The belly of a 69 g toy quadcopter has to hold its battery, take its landings and latch it into a foam hull. From the floor on which the hull stands with the drone docked in it, under the centre of the rotors, bow toward -y: it closes against the frame at z 26, with screws at ±28.5, 0 and 0, -39.8 and 1.6 mm dowels at ±31.8, 0. The battery pack is 27.8 mm wide with 1.8 mm chamfers along its lower edges, fills z 14.7 to 25.8 and y -25.5 to 22.6, and enters from the stern; it must let go at about 8 N. Its tail, 10.6 mm wide, runs on to y 53 above z 16.4. In front of the pack a battery plug 6 mm wide hangs down to z 21, from y -30.6 to -25.6. The frame's tray has a hatch in its floor, 6.2 mm wide and from y -37.3 back to the pack, and two notches 1.5 mm wide for the front motors' leads, at x ±6.2, y -36 and up to z 30.45; this part shuts the hatch, and the notches under the leads. A 4 mm power button sits at -20.5, -1. The motors end at z 9.2 and must not touch the ground in a level landing. The hull offers holes at x ±6.95 to ±12.85, from y -15.85 to -12.85 and from 19.05 to 22.05, with ledges to hook under at z 9.4 on their outer ends. Water gets in and must get out. Yearly need: 100,000.

PP suits this part because it has springs in it: the catch and the barbs bend at every use. It is injection moulded as an open bay with 0.8 mm walls and 1 mm screw tabs.

Four feet, 1.5 mm thick, reach down to z 6.8. That is 2.4 mm below the motors, so in a level landing the feet touch first. Each has a barb that sticks out 1.2 mm and hooks about 1 mm under the hull's ledge. Openings in the floor over the front barbs let the mould form them without slides; the rear barbs stand behind the floor's end and need none.

The pack runs on two narrow rails, and chamfered bay edges key it the right way up. Behind it a tongue 12 mm wide rises with a flank of 62 degrees, steep enough to hold and still let go at a pull. The thin floor would bend away with the tongue, so it stands on a cross beam 12 mm wide and 1.6 mm thick. A 12 x 19 mm window drains the bay. If it were 14 mm wide, it would leave a strand of floor only 0.3 mm wide beside each front barb's opening, which might not fill in the mould or might tear. At 12 mm it leaves 1.3 mm there.

The part in build123d (millimetres):

```python
"""Lower body. The bay in which the pack slides on two rails, up to the plug; a tongue in its floor catches the pack's end."""

import math
from build123d import *

WALL, THIN, DRAFT = 0.95, 0.8, 1  # floors of the sponsons, other walls, degrees
ROTOR = 36  # rotor axes from both centre planes
BODY_FOOT = 26
BODY_TOP = 62
BAND = [(29.45, BODY_FOOT), (30.25, BODY_FOOT), (30.08, 35.5), (29.4, 35.5), (27.9, 32.6), (29.35, 32.6, 0.3)]  # r and z of the tray's wall round each front rotor; only the first radius is used here
PORT_W, PORT_Z = 1.5, 30.45  # the front leads' notch, which a tongue of the lower body shuts under them
HATCH = (3.1, -37.3)  # half width and front of the opening in the tray's floor, for the battery plug and the front motors' plugs
CLEAR = 1.6
BODY_SCREWS = [(28.5, 0), (-28.5, 0), (0, -39.8)]
DOWELS = [(31.8, 0), (-31.8, 0)]
DOWEL_D = 1.6
BUTTON_AT = (-20.5, -1)
BUTTON_D = 4
PACK_Z = (14.7, 25.8)
PACK_PLAN = [(6, -25.5), (13.9, -20, 2.6), (13.9, 22.6, 1.2)]
PACK_END = PACK_PLAN[-1][1]
BELLY, BAY_END, SPONSON_Z, BAY_CHAMFER = 13.6, 21.8, 22, 2.2
BAY_PLAN = [(4.6, -31.5, 1.2), (4.8, -27.85), (14.7, -20.75, 2.6), (15.05, BAY_END + 7)]  # it narrows to 0.1 of play at the pack's nose
BAY_WINDOW = (-6, 6, -19, 0)  # drains the bay, and leaves 1.3 of floor beside each front barb's opening
SPONSON, TAB_W, TAB_T, TAB_END = (25, 5.2), 6.4, 1, 34
CATCH_W, CATCH_L, CATCH_Z, CATCH_BARB, CATCH_ANGLE, CATCH_TIP, RAIL_X = 12, 4, (12.9, 14.5), 0.8, 62, 5, 9.9
CATCH_BEAM, CATCH_RUN = 12, 2  # the tongue stands on a beam of its own depth across the bay's floor: its width and its run-out
FEET, FOOT_X, FOOT_T, FOOT_Z = [(-15.6, -1), (BAY_END, 1)], (7.6, 12.2), 1.5, 6.8  # y of the barbed face, and the way that it looks
BARB, BARB_Z, LEDGE_Z = 1.2, 8.6, 9.4
LEAD_D = 0.6  # motor leads, 28 AWG


def outline(corners, plane=Plane.XY):
    """A face on the plane through corners (u, v) or (u, v, radius)."""
    points, runs = [Vector(*c[:2]) for c in corners], []
    for k, (corner, p) in enumerate(zip(corners, points)):
        back, ahead = (points[k - 1] - p).normalized(), (points[(k + 1) % len(points)] - p).normalized()
        radius, half = sum(corner[2:]), math.radians(back.get_angle(ahead)) / 2
        leg, rise = radius / math.tan(half), radius / math.sin(half) - radius
        runs.append([p + back * leg, p + (back + ahead).normalized() * rise, p + ahead * leg] if radius else [p])
    edges = []
    for run, following in zip(runs, runs[1:] + runs[:1]):
        edges += [Edge.make_three_point_arc(*run)] if len(run) == 3 else []
        edges.append(Edge.make_line(run[-1], following[0]))
    return plane * Face(Wire(edges))


def both_sides(half):
    """The corners of a symmetric outline, from those of its port half."""
    return [*half, *[(-c[0], *c[1:]) for c in reversed(half) if c[0]]]


def inset(corners, by):
    """The same corners with every side moved to its left: inward, if they run anticlockwise."""
    points, moved = [Vector(*c[:2]) for c in corners], []
    for k, (corner, p) in enumerate(zip(corners, points)):
        a, b = (p - points[k - 1]).normalized(), (points[(k + 1) % len(points)] - p).normalized()
        q = p + Vector(-a.Y - b.Y, a.X + b.X) * (by / (1 + a.dot(b)))
        moved.append((q.X, q.Y, *[max(r - math.copysign(1, a.cross(b).Z) * by, 0.2) for r in corner[2:]]))
    return moved


def level(z):
    return Plane.XY.offset(z)


def lean(height, degrees=DRAFT):
    """How far a drafted face leans over that height."""
    return abs(height) * math.tan(math.radians(degrees))


def stacked(*layers):
    """A solid through plan outlines, each (z, corners)."""
    return Solid.make_loft([outline(corners, level(z)).outer_wire() for z, corners in layers], ruled=True)


def drafted(corners, z0, z1, degrees=DRAFT):
    """A plan outline at z0, carried up or down to z1 and narrowing by its draft; a negative draft widens it."""
    return stacked((z0, corners), (z1, inset(corners, lean(z1 - z0, degrees))))


def box(x0, x1, y0, y1):
    return [(x0, y0), (x1, y0), (x1, y1), (x0, y1)]


def hole(x, y, d, z0, z1):
    return Solid.make_cylinder(d / 2, z1 - z0, Plane((x, y, z0)))


def along_x(corners, x0, x1):
    """A side outline (y, z), drawn out from x0 to x1."""
    return Solid.extrude(outline(corners, Plane.YZ.offset(x0)), (x1 - x0, 0, 0))


def along_y(corners, y0, y1):
    """A front outline (x, z), drawn out from y0 to y1."""
    return Solid.extrude(outline(corners, Plane.XZ.offset(-y0)), (0, y1 - y0, 0))


def pair(shape):
    """A port feature and its starboard twin."""
    return [shape, shape.mirror(Plane.YZ)]


def chamfered(half, foot, size, wall):
    """All that lies over a floor with chamfered long edges, less a wall."""
    return along_y(inset(both_sides([(half - size, foot), (half + 20 - size, foot + 20), (half + 20 - size, BODY_TOP)]), wall), -60, 60)


def bay(wall=0):
    """The battery bay with its two sponsons; with a wall, the room inside."""
    x, y = SPONSON
    with BuildPart() as form:
        add(drafted(inset(both_sides(BAY_PLAN), wall - lean(BODY_FOOT - BELLY, 0.6)), BODY_FOOT, BELLY - 1, 0.6))
        add(chamfered(BAY_PLAN[-1][0], BELLY, BAY_CHAMFER, wall), mode=Mode.INTERSECT)
        add(drafted(inset([(u, v, 2) for u, v in box(-x, x, -y, y)], wall), BODY_FOOT, SPONSON_Z + wall * WALL / THIN))
    return form.part


def barbed_foot(y, way):
    """A port foot under the bay, with its barb."""
    side = [(-FOOT_T, BELLY + 0.4), (0.2 - FOOT_T, FOOT_Z, 0.3), (0.1, FOOT_Z), (BARB, BARB_Z - 0.3), (BARB, BARB_Z), (0.1, LEDGE_Z), (0, BELLY), (0, BELLY + 0.4)]
    return along_x([(y + way * u, *rest) for u, *rest in side], 0, 20) & drafted(box(*FOOT_X, -30, 30), BELLY + 0.4, FOOT_Z)


def barb_windows():
    """The room over each barb: at the front an opening through the bay's floor, at the rear the free space behind its end."""
    return [window for y, way in FEET for window in pair(drafted(box(FOOT_X[0] - 0.3, FOOT_X[1] + 0.3, *sorted((y, y + way * (BARB + 0.4)))), PACK_Z[0], BARB_Z, 0.6))]


floor, root, wall_x = BELLY + THIN, PACK_END - CATCH_L, ROTOR - BAND[0][0]
low, high = CATCH_Z
flank = [(PACK_END + 0.05 + (z - PACK_Z[0]) / math.tan(math.radians(CATCH_ANGLE)), z) for z in (PACK_Z[0] + CATCH_BARB, high)]
tongue = [(root, low), (PACK_END + CATCH_TIP, BELLY + THIN / 2), (PACK_END + CATCH_TIP, high), (flank[0][0] + 0.6, flank[0][1]), *flank, (root, high)]
front, flat = root - CATCH_BEAM, BAY_PLAN[-1][0] - BAY_CHAMFER
beam = [(front - CATCH_RUN, BELLY), (front, low), (root, low), (root, high), (front, high), (front - CATCH_RUN, floor)]
with BuildPart() as lower:
    add(bay())
    with BuildSketch(level(BODY_FOOT)):  # screw tabs, and the plate that shuts the tray's hatch
        SlotOverall(2 * TAB_END, TAB_W)
        with Locations((0, BODY_SCREWS[-1][1] / 2)):
            SlotCenterToCenter(-BODY_SCREWS[-1][1], TAB_W, rotation=90)
        add(outline([(x, y, 0.6) for x, y in box(-wall_x, wall_x, HATCH[1] - 1, BAY_PLAN[0][1] + 1)]))
    extrude(amount=-TAB_T)
    add(bay(THIN), mode=Mode.SUBTRACT)
    split(bisect_by=Plane.XZ.offset(-BAY_END))
    add(pair(drafted(box(wall_x - THIN - 0.1, wall_x, -ROTOR - PORT_W / 2 + 0.1, -ROTOR + PORT_W / 2 - 0.1), BODY_FOOT, PORT_Z - LEAD_D - 0.1)))  # shut the front leads' notches
    add([hole(x, y, CLEAR, SPONSON_Z, BODY_FOOT) for x, y in BODY_SCREWS] + [hole(x, y, DOWEL_D + 0.15, SPONSON_Z, BODY_FOOT) for x, y in DOWELS], mode=Mode.SUBTRACT)
    add(hole(*BUTTON_AT, BUTTON_D + 0.5, SPONSON_Z, BODY_FOOT - 1), mode=Mode.SUBTRACT)
    with BuildSketch(level(BELLY)):
        add(outline([(x, y, 3) for x, y in box(*BAY_WINDOW)]))
        for side in (1, -1):  # the slits that free the tongue
            add(outline([(side * x, y, 0.5) for x, y in box(CATCH_W / 2, CATCH_W / 2 + 1.1, root, BAY_END + 2)]))
    extrude(amount=THIN, mode=Mode.SUBTRACT)
    add(barb_windows(), mode=Mode.SUBTRACT)
    add(pair(drafted(box(RAIL_X - 0.5, RAIL_X + 0.5, FEET[0][0] + 0.2, BAY_END - 1), floor - 0.1, PACK_Z[0], 20)))
    add([along_x(beam, -flat, flat), along_x(tongue, -CATCH_W / 2, CATCH_W / 2), *[twin for place in FEET for twin in pair(barbed_foot(*place))]])

result = lower.part
```
